The right elevator of a survey drone hinges at the back of its tailplane half and steers it in pitch. Make it light, for 1,000 a year.

In mm, x from the aircraft's centre line, y aft of the hinge line, z from the chord plane, which holds the hinge line:

- Opening in the tailplane: x 65 to 318.5, with its rear wall 1.5 ahead of the hinge line.
- Outside: a symmetrical section, 10.5% thick. Chord 215 at x 65 and 176 at x 340; trailing edge straight at y 51.
- Three bought hinges at x 85, 190 and 295: legs 4 x 4, reaching 14 aft; pressed in from below.
- Control horn at x 120, below: plate 32 x 22 x 1.6, centred at y 23, z -4.3, tilted 5 degrees with the skin.
- Throw: 25 degrees each way.
- Air load: 2.7 N, spread over the surface.

At 2.7 N the surface needs stiffness more than strength. It is about 13 mm thick at the hinge line, so solid bead foam does without a spar. Steaming it in a two-part mould gives the finished section.

The elevator is 250.5 mm long and leaves 1.5 mm at each end. Its front edge starts 1.5 mm behind the hinge line and is bevelled at 28 degrees above and below. That lets it swing the full 25 degrees either way without touching the tailplane.

Three slots, 4 mm wide and open below, take the hinge legs. They stop short of the top skin, so that side stays smooth, and they set the hinges on the chord plane for the glue.

The horn's plate sinks into a shallow recess in the underside, with sloping sides. Its broad face spreads the pushrod's pull over the foam. The trailing edge is 3 mm thick, so that beads fill it.

The part in CadQuery (millimetres):

```python
"""Elevator right. x and z are the brief's; y runs forward here, with the hinge line at y = -1011."""

import math
import cadquery as cq

FOAM_DRAFT = 1.5
GAP = 0.3
TAILPLANE = [(65, -847, -1062), (340, -886, -1062)]  # x, nose, tail
THICKNESS = 0.105
TRAILING_EDGE = 3  # blunt, so that the beads fill it
INNER, OUTER = 66.5, 317
HINGE_Y = -1011
HORN = 120
HINGES = (85, 190, 295)
HINGE_GAP = 1.5
THROW = 25
HINGE_LEG = 14
HINGE_WIDTH = 4
HORN_PLATE = (32, 22)
HORN_PLATE_Y = -23
HORN_PLATE_Z = -4.3
HORN_PLATE_TILT = -5


def foil_point(u, nose, tail, thick=THICKNESS, edge=TRAILING_EDGE):
    """(y, z) on a NACA four-digit section; u runs from -1, under the trailing edge, round the nose to 1."""
    f, chord = u * u, nose - tail
    half = 5 * thick * (0.2969 * abs(u) - 0.126 * f - 0.3516 * f ** 2 + 0.2843 * f ** 3 - 0.1036 * f ** 4)
    return nose - f * chord, math.copysign(half * chord + edge / 2 * f, u)


def foil(nose, tail):
    """The points of a section's outline."""
    return [foil_point(k / 12, nose, tail) for k in range(-12, 13)]


def drafted(width, height, floor, mouth, draft=FOAM_DRAFT, grow=0):
    """A prism that has this rectangle, grown all round, at floor and widens toward mouth."""
    wider = grow + abs(mouth - floor) * math.tan(math.radians(draft))
    return (
        cq.Workplane("XY")
        .workplane(offset=floor)
        .rect(width + 2 * grow, height + 2 * grow)
        .workplane(offset=mouth - floor)
        .rect(width + 2 * wider, height + 2 * wider)
        .loft(ruled=True)
    )


# The outside of the tailplane
(root_x, *root), (end_x, *end) = TAILPLANE
skin = (
    cq.Workplane("YZ")
    .workplane(offset=root_x)
    .spline(foil(*root), parameters=list(range(25)))
    .close()
    .workplane(offset=end_x - root_x)
    .spline(foil(*end), parameters=list(range(25)))
    .close()
    .loft(ruled=True)
)

# The part of the skin behind the hinge line, bevelled for its throw
bevel = 25 * math.tan(math.radians(THROW + 2))
flap = (
    cq.Workplane("YZ", origin=(INNER, HINGE_Y, 0))
    .polyline([
        (-HINGE_GAP, -1),
        (-HINGE_GAP, 1),
        (-HINGE_GAP - bevel, 25),
        (-110, 25),
        (-110, -25),
        (-HINGE_GAP - bevel, -25),
    ])
    .close()
    .extrude(OUTER - INNER)
    .intersect(skin)
)

# Hinge slots
slot = drafted(HINGE_WIDTH, 2 * HINGE_LEG + 1, HINGE_WIDTH / 2, -11)
for x in HINGES:
    flap = flap.cut(slot.translate((x, HINGE_Y, 0)))

# The recess for the horn's plate
horn_seat = (
    drafted(*HORN_PLATE, 0.8, -4, draft=15, grow=GAP)
    .rotate((0, 0, 0), (1, 0, 0), HORN_PLATE_TILT)
    .translate((HORN, HINGE_Y + HORN_PLATE_Y, HORN_PLATE_Z))
)

result = flap.cut(horn_seat)
```
